Where a conduit ends above a laser cutting head, nine loose lines run on down to the head. They need a guide, so that they do not swing into the work.

- They leave as a bundle about 36 mm across, its middle 62 mm in front of a flat plate.
- The plate has two M4 threads, 68 mm apart, level and centred on the bundle.
- Between these threads two M6 screw heads stand on the plate, 26 mm apart and 2 mm lower, each 10 mm across and 6 mm high. The guide must clear them.
- The optical fibre and three tubes slide lengthwise by 50 mm as the head moves, so nothing may grip them.
- Fitting or removing the guide must not mean unplugging a line.
- It should add next to nothing to the tool's mass.
- 100 a year.

The guide is a bow that stands on the plate and leaves its foot open. It goes over lines that are already connected, and the plate closes it once it is screwed down.

Inside it is 39 mm wide and 87.5 mm high, which gives the bundle a little play sideways and more in front and behind, so the fibre and tubes slide freely. The two M6 heads span 36 mm, so the open foot clears them by 1.5 mm on each side. The inner corners have a 5.5 mm radius. The bow is 32 mm deep along the lines.

The wall is 6.5 mm throughout. Two feet spread to 80 mm, which puts the M4 heads outside the bow where a key reaches them.

Printing in PA12 powder needs no mould, which suits 100 a year, and makes bow and feet in one piece. Nylon is light, and it is kinder to the fibre's jacket than a metal edge.

The bow's inner edges are rounded to a 3 mm radius at both mouths, because the fibre and tubes would chafe on square ones as they slide. That leaves 3.5 mm of the wall flat at each mouth.

The part in FreeCAD (millimetres):

```python
"""Line loop.

The origin is the middle of the robot's tool flange. The plate's face lies at z = 128, and the bow stands on it toward +z;
the lines run down along -y, and the bow's middle is at y = 432.
"""

import FreeCAD as App
import Part
from FreeCAD import Vector

CLEAR = {3: 3.4, 4: 4.5, 5: 5.5, 6: 6.6, 8: 9, 10: 11, 12: 13.5, 16: 18}
ADAPTER_THICK = 20
MAST_THICK = 10
BEAM = (60, 40, 90)
HANGER = (84, 8)
LOOP, LOOP_Y, LOOP_SCREWS = (52, 32, 94, 6.5), 432, 68  # width, height, reach, wall
LOOP_ROUND = 3  # radius of the inner edges at both mouths, where the fibre and tubes slide

MAST_FRONT = ADAPTER_THICK + MAST_THICK
HANGER_Z = MAST_FRONT + BEAM[2]
HANGER_FRONT = HANGER_Z + HANGER[1]

width, height, reach, wall = LOOP


def block(size_x, size_z):
    """A block on the hanger's face, as high as the loop along y."""
    return Part.makeBox(size_x, height, size_z, Vector(-size_x / 2, LOOP_Y - height / 2, HANGER_FRONT))


def arch(size_x, size_z, radius):
    """A block whose two far edges along y are rounded."""
    shape = block(size_x, size_z)
    far = [e for e in shape.Edges if e.BoundBox.YLength > height / 2 and e.CenterOfMass.z > HANGER_FRONT + size_z / 2]
    return shape.makeFillet(radius, far)


loop = arch(width, reach, 12).fuse(block(LOOP_SCREWS + 12, wall))
loop = loop.cut(arch(width - 2 * wall, reach - wall, 12 - wall)).removeSplitter()

inner = [
    e for e in loop.Edges
    if abs(abs(e.CenterOfMass.y - LOOP_Y) - height / 2) < 0.01
    and abs(e.CenterOfMass.x) < width / 2 - 1
    and e.CenterOfMass.z < HANGER_FRONT + reach - wall + 1
]
loop = loop.makeFillet(LOOP_ROUND, inner)

for x in (-LOOP_SCREWS / 2, LOOP_SCREWS / 2):
    loop = loop.cut(Part.makeCylinder(CLEAR[4] / 2, wall + 2, Vector(x, LOOP_Y, HANGER_FRONT - 1)))

result = loop
Part.show(result)
```
